- Encloses a moving pick head in front of the operator: no sharp edges, removable from the front.
- Datum: tool axis x = y = 0 (y rearward), fingertips z = 0.
- Fixed to the head's slide, whose underside is at z = 14.5 (32 mm wide, y = 9 to 15), with edges at x = -18 and 19.
- Inside: gripper front at y = -18.5; wires up to z = 118.
- Fingers pass down along the tool axis. From y = -15, z = 19 a sensor, whose nut comes to y = -19, looks at the held tube, down and rearward at 37° to the vertical.
- A column, x = ±14, y = 25 to 53, with a motor of the same width on top and a rail whose front is at y = 18.5, stands still while the head moves 96 mm past it.
- The carriage plate begins at y = 53.
- A flat cable, 5 mm wide about x = -14.5, hangs in a loop between slide and carriage, y = 17 to 53, and dips to z = 5.5 at the top of the stroke. The screw of its clamp on the carriage, at x = -20, comes forward to y = 49.35.
- At the end of travel an upright comes to x = 23.7, behind y = 22. A plate on its foot comes to x = 21.7, and reaches up to z = 14 when the head is at its lowest.
- Held tubes reach up to z = 4.
- Light handling only; volume 60 a year.

The shape is a rounded box with a slanted top front, openings above and below and an open rear. Bent sheet cannot make the rounded corners, and 60 a year do not repay a mould. It is printed in PA12 powder and painted.

- Outside it measures 42 x 69 x 109 mm, which leaves 2.7 mm to the upright at the end of travel, and 1.1 mm from the rounded lower edge to the plate on its foot.
- Walls are 1.5 mm; floor and left wall are 2.5 mm. The floor's inside bears on the slide at z = 14.5, held by two M3 screws from below.
- A third screw enters the slide's right edge. A small boss fills the 0.5 mm gap there, so the screw does not pull the wall in.
- The top opening, 31 mm wide, clears the motor by 1.5 mm a side. The lower one lets fingers and column through, and reaches to x = -17.5 for the cable loop and to y = -15 for the sensor's view.
- The rear stays open and ends at y = 48, 5 mm ahead of the carriage and 1.35 mm ahead of the cable clamp's screw, so the cover comes off forwards.
- Outer edges are rounded by 4 mm. Square rims at the rear and at both openings would miss the brief, so they are drawn broken inside and outside: by 0.5 mm at the rear, which leaves 0.5 mm of a 1.5 mm wall flat, and by 0.3 to 0.4 mm at the openings, as the roof's inside is flat for only 0.5 mm beside the top one. The four corners where the openings run out at the rear are cut off by 0.6 mm. The lower opening's left inner edge needs no break: it meets the rounded inside of the floor at a blunt 127°.

The model, in build123d:

```python
"""Head cover."""

import math
from build123d import *

SLIDE_Y = 9
SLIDE_T = 6
CHEEK_X = (15, 19)
HOOD_W, HOOD_WALL, HOOD_MORE, HOOD_R = 42, 1.5, 1, 4  # the blue cover; its floor and left wall are thicker by HOOD_MORE
HOOD_FRONT, HOOD_REAR, HOOD_BOTTOM, HOOD_KNEE, HOOD_TOP = -21, 48, 12, 93, 121
REAR_BREAK, OPENING_BREAK = 0.5, 0.4  # no sharp rims; inside, the roof is flat for only 0.5 beside its opening
HOOD_SCREWS = [(x, SLIDE_Y + SLIDE_T / 2) for x in (-12, 12)]
HOOD_SIDE_SCREW = (SLIDE_Y + SLIDE_T / 2, 43)  # in the slide's edge, ahead of the uprights
CLEARANCE = {2.5: 2.9, 3: 3.4, 4: 4.5, 5: 5.5}
WAY = {"+X": (1, 0, 0), "-X": (-1, 0, 0), "+Y": (0, 1, 0), "-Y": (0, -1, 0), "+Z": (0, 0, 1), "-Z": (0, 0, -1)}
ON_END = (Align.CENTER, Align.CENTER, Align.MIN)
HANGING = (Align.CENTER, Align.CENTER, Align.MAX)
CUT = Mode.SUBTRACT


def places(face, level, spots):
    """Places on the face that looks along `face`; spots are its two other coordinates, in the order x, y, z."""
    k = "XYZ".index(face[1])
    return [Plane((*s[:k], level, *s[k:]), x_dir=(0, 1, 0) if k == 0 else (1, 0, 0), z_dir=WAY[face]).location for s in spots]


def on(face, level, spots=((0, 0),)):
    return Locations(*places(face, level, spots))


def pad(sketch, axis, start, end, mode=Mode.ADD):
    """Extrudes a sketch of the two other coordinates along an axis."""
    plane = {"X": Plane.YZ.offset(start), "Y": Plane.XZ.offset(-start), "Z": Plane.XY.offset(start)}[axis]
    extrude(plane * sketch, end - start, dir=WAY["+" + axis], mode=mode)


def outline(*corners):
    """A polygon; a third number rounds that corner."""
    with BuildSketch() as s:
        Polygon(*[c[:2] for c in corners], align=None)
        for u, v, r in (c for c in corners if len(c) == 3):
            fillet(s.vertices().sort_by_distance((u, v, 0))[0], r)
    return s.sketch


def rounded(u, v, r):
    return outline((u[0], v[0], r), (u[1], v[0], r), (u[1], v[1], r), (u[0], v[1], r))


def boss(d, height):
    Cylinder(d / 2, height, align=ON_END)


def bore(d, depth):
    Cylinder(d / 2, depth, align=HANGING, mode=CUT)


def head_shape(inset, more=0):
    """The blue cover's outer body, or its room; it runs on past the open rear."""
    front, floor, knee = HOOD_FRONT + inset, HOOD_BOTTOM + inset + more, inset * math.tan(math.radians(22.5))
    with BuildPart() as p:
        pad(outline((front, floor), (HOOD_REAR + 10, floor), (HOOD_REAR + 10, HOOD_TOP - inset),
                    (HOOD_FRONT + HOOD_TOP - HOOD_KNEE + knee, HOOD_TOP - inset), (front, HOOD_KNEE - knee)), "X", inset + more - HOOD_W / 2, HOOD_W / 2 - inset)
        fillet(p.edges().filter_by(lambda e: e.center().Y < HOOD_REAR), HOOD_R - inset)
    return p.part


def top_opening(more=0):
    """Round motor and rail"""
    return rounded((-15.5 - more, 15.5 + more), (17 - more, HOOD_REAR + 10), 7 + more)


def low_opening(more=0, left=-17.5):
    """For fingers, column, cable loop and the sensor's view"""
    return outline((-8 - more, -15 - more, 6 + more), (8 + more, -15 - more, 6 + more), (8 + more, 17 - more, 2 - more), (15.5 + more, 17 - more, 3 + more),
                   (15.5 + more, HOOD_REAR), (left - more, HOOD_REAR), (left - more, 17 - more, more - 14.5 - left), (-8 - more, 17 - more, 2 - more))


def flare(opening, level, way):
    """Breaks an opening's edge at a level, where it widens upward (1) or downward (-1); takes the opening's outline, 1 larger all round."""
    with BuildPart() as p:
        pad(opening, "Z", *sorted((level - way * (0.5 + OPENING_BREAK), level + way)))
        chamfer(p.edges().group_by(Axis.Z)[0 if way > 0 else -1], 1.5)
    return p.part

outside, room = head_shape(0), head_shape(HOOD_WALL, HOOD_MORE)
with BuildPart() as p:
    add(outside)
    add(room, mode=CUT)
    pad(outline((HOOD_REAR - 13, 0), (HOOD_REAR + 20, 0), (HOOD_REAR + 20, HOOD_TOP + 5), (HOOD_REAR, HOOD_TOP + 5), (HOOD_REAR, 46)), "X", -HOOD_W, HOOD_W, CUT)
    # Both edges of the rear's rim, but not the blunt bend across it at z = 46
    chamfer([e for f in p.faces().sort_by(Axis.Y)[-2:] for e in f.edges() if abs(e.center().Z - 46) > 1], REAR_BREAK)
    pad(top_opening(), "Z", HOOD_TOP - 3, HOOD_TOP, CUT)
    pad(low_opening(), "Z", HOOD_BOTTOM, HOOD_BOTTOM + 4, CUT)
    add(flare(top_opening(1), HOOD_TOP, 1), mode=CUT)
    add(flare(top_opening(1), HOOD_TOP - HOOD_WALL, -1), mode=CUT)
    add(flare(low_opening(1), HOOD_BOTTOM, -1), mode=CUT)
    add(flare(low_opening(1, -16), HOOD_BOTTOM + HOOD_WALL + HOOD_MORE, 1), mode=CUT)  # ends where the floor's inside curves up
    # The corners where the openings run out at the rear are cut off by 0.6, the lower ones along its slope
    for x, y, z, way in ((-15, HOOD_REAR + 0.5, HOOD_TOP - 3, (0, 0, 1)), (15, HOOD_REAR + 0.5, HOOD_TOP - 3, (0, 0, 1)),
                         (-17, HOOD_REAR - 12.5, 0, (0, 13, 46)), (15, HOOD_REAR - 12.5, 0, (0, 13, 46))):
        extrude(Plane.XY.offset(z) * outline((x - 1.6, y), (x, y - 1.6), (x + 1.6, y), (x, y + 1.6)), 20, dir=way, mode=CUT)
    with on("-Z", HOOD_BOTTOM, HOOD_SCREWS):
        bore(CLEARANCE[3], HOOD_WALL + HOOD_MORE)
    with on("+X", CHEEK_X[1], [HOOD_SIDE_SCREW]):
        boss(6, 1)
    with on("+X", HOOD_W / 2, [HOOD_SIDE_SCREW]):
        bore(CLEARANCE[3], HOOD_W / 2 - CHEEK_X[1])

result = p.part
```
